The middle rails of a cart's crate deck are long and slender. Short ties between them make neighbouring rails share a load.

- Yearly need: 480.
- Each tie fills a gap of 152.5 mm between the side faces of two aluminium rails, 25 mm high. Crates slide over the top, so nothing may stand above the rails.
- Worst load: a full crate, 216 N, on the middle of one tie.
- Some ties carry a cable clip below, at mid-length, on one 4.2 mm tapping screw.
- The rails close off both ends. The whole frame goes through liquid baths and then works in rain.

Strength hardly matters here: 216 x 152.5 / 4 = 8,240 N mm, which is 7.5 MPa in a 20 x 25 mm tube with 2 mm walls. The rails' height sets the 25 mm, so the tie is flush above and below, and can be welded to the rails' flat sides. I use 6063 tube, which welds to aluminium rails.

The bar is sawn to 152.5 mm. All its holes are in the lower wall, where crates can't catch on them. A 3.3 mm hole in the middle takes the clip's tapping screw. Two 6 mm holes, 15 mm from the ends, drain the tube once the welds have closed it. Every bar gets the clip hole, used or not, so the drilling jig and the stock bin hold one part only.

The model, in FreeCAD:

```python
"""Cross bar. It lies along z, with its middle on the origin; its lower wall is at -y."""

import FreeCAD as App
import Part
from FreeCAD import Vector

TUBE_WALL, TUBE_R = 2, 1
RAIL_W, RAIL_H, NARROW_W = 35, 25, 20
INNER_RAIL_X = 187.5
TAPPING_HOLE = 3.3  # for the 4.2 tapping screws
VENT_D, VENT_IN = 6, 15  # under both ends of each closed tube, for weld gas, anodising bath and rain
CROSS_BAR_L = INNER_RAIL_X - RAIL_W
SIDES = (-1, 1)


def tube(w, h, length):
    outer = Part.makeBox(w, h, length, Vector(-w / 2, -h / 2, -length / 2))
    corners = [e for e in outer.Edges if e.BoundBox.ZLength > length / 2]
    outer = outer.makeFillet(TUBE_R, corners)
    inner_w, inner_h = w - 2 * TUBE_WALL, h - 2 * TUBE_WALL
    inner = Part.makeBox(inner_w, inner_h, length + 2, Vector(-inner_w / 2, -inner_h / 2, -length / 2 - 1))
    return outer.cut(inner)


def vents(length):
    return [(way * (length / 2 - VENT_IN), VENT_D) for way in SIDES]


w, h, length = NARROW_W, RAIL_H, CROSS_BAR_L
holes = [(0, TAPPING_HOLE)] + vents(length)  # (z, diameter), through the lower wall only

part = tube(w, h, length)
for z, d in holes:
    # from 1 outside the wall to 1 inside the tube
    part = part.cut(Part.makeCylinder(d / 2, TUBE_WALL + 2, Vector(0, -h / 2 - 1, z), Vector(0, 1, 0)))

result = part
Part.show(result)
```
